- Closes one end of a pool robot's dry pod, holds a motor and lets its 5 mm shaft out into the water.
- Datum: the pod barrel's end face, z outward on the shaft's axis. Barrel bore 40 mm, with four screw holes 27.5 mm from the axis, at 35 degrees either side of horizontal.
- Motor: can 35.8 mm across, front face at z 7. A 13 mm centring boss stands 4.5 mm proud, with two M3 threads 25 mm apart.
- Two bought shaft seals, 5 x 12 x 4 mm, pressed in from outside.
- The M3 screws enter from the wet side on sealing washers 7.5 mm across.
- The propeller's shim begins at z 25.
- Stall torque 0.25 N m; water pressure 0.25 bar.
- Two per robot, 60,000 a year.

Shaft seals last only if they run true, so one piece both centres the motor and holds the seals. A 13.1 mm recess takes the motor's boss, and the 12 mm seal bore follows on the same axis. It is 8.7 mm deep for two seals of 4 mm, with a lead-in at the mouth. The neck ends at z 22, 3 mm short of the shim.

Glass-filled polypropylene resists pool water and creeps less under screws than the plain grade. Stall torque puts 0.25 N m / 25 mm, or 10 N, on each motor screw, which is small. The 3 mm face stays flat around their 3.1 mm holes for the sealing washers.

The flange is 3.5 mm thick, with four lugs for the barrel's screws. A short spigot enters the bore. Around it a groove 1.55 mm deep squeezes a 2 mm O-ring against the barrel's end by 22 percent, and outside pressure presses the cap on harder.

The mould parts at the flange, and everything pulls along the shaft.

CAD program (OpenSCAD, mm):

```openscad
// Motor cap. Carries a motor by its 13 mm pilot and two M3 holes, and two 5 x 12 x 4 lip seals with grease between them. Here z 0 is the motor's front face, so the barrel's end face, the brief's datum, lies at z -7

$fn = 180;
eps = 0.01;

DRAFT = 1;
POD_WALL = 3;
BARREL_R = 24;
BARREL_Y = 60;
MOTOR_Y = 67;
MOTOR_D = 35.8;
MOTOR_SCREW_X = 12.5;
CAP_FLANGE_T = 3.5;
CAP_LUGS = [for (a = [35, 145, 215, 325]) [27.5, a]];
SEAL_Z = 6.3;
SEAL_D = 12;
SEAL_L = 4;
CLEAR = 3.2;

seat = BARREL_Y - MOTOR_Y;
r = MOTOR_D / 2 + 0.4;
bore = BARREL_R - 4.1;
mouth = SEAL_Z + 2 * SEAL_L + 0.7;

function polar(radius, angle) = [radius * cos(angle), radius * sin(angle), 0];

// A boss or core pin: d across at z0, widening by its draft toward z1.
module peg(d, z0, z1, draft = DRAFT) {
    h = abs(z1 - z0);
    translate([0, 0, z0])
        mirror([0, 0, z1 < z0 ? 1 : 0])
            cylinder(h = h, r1 = d / 2, r2 = d / 2 + h * tan(draft));
}

module rod(d, z0, z1) {
    peg(d, z0, z1, 0);
}

module flange() {
    top = seat + CAP_FLANGE_T;
    peg(2 * (BARREL_R + 0.6), seat, top, -DRAFT);
    for (lug = CAP_LUGS)
        hull()
            for (radius = [lug[0] - 4, lug[0]])
                translate(polar(radius, lug[1]))
                    peg(8, seat, top, -DRAFT);
}

// The motor's pocket, its pilot, the shaft's hole and the seals' seat.
module inside() {
    rotate_extrude()
        polygon([
            [0, seat - 4],
            [r + 0.2, seat - 4],
            [r, 0],
            [6.6, 0],
            [6.54, 4.8],
            [3.2, 4.8],
            [3.2, SEAL_Z],
            [SEAL_D / 2 - 0.08, SEAL_Z],
            [SEAL_D / 2, mouth - 0.6],
            [SEAL_D / 2 + 0.3, mouth],
            [SEAL_D / 2 + 0.3, mouth + eps],
            [0, mouth + eps]
        ]);
}

difference() {
    union() {
        flange();
        peg(2 * (r + POD_WALL), POD_WALL, seat + 1);
        peg(SEAL_D + 4.8, mouth, POD_WALL - 1, 0.6);
        peg(2 * bore - 0.4, seat - 3, seat, 3);
    }

    inside();

    // for an O-ring 40 x 2
    difference() {
        rod(2 * bore + 5.6, seat - eps, seat + 1.55);
        rod(2 * bore, seat - 1, seat + 2);
    }

    for (lug = CAP_LUGS)
        translate(polar(lug[0], lug[1]))
            peg(CLEAR, seat - eps, 0);

    for (s = [1, -1])
        translate([s * MOTOR_SCREW_X, 0, 0])
            rod(3.1, -eps, POD_WALL + eps);
}
```
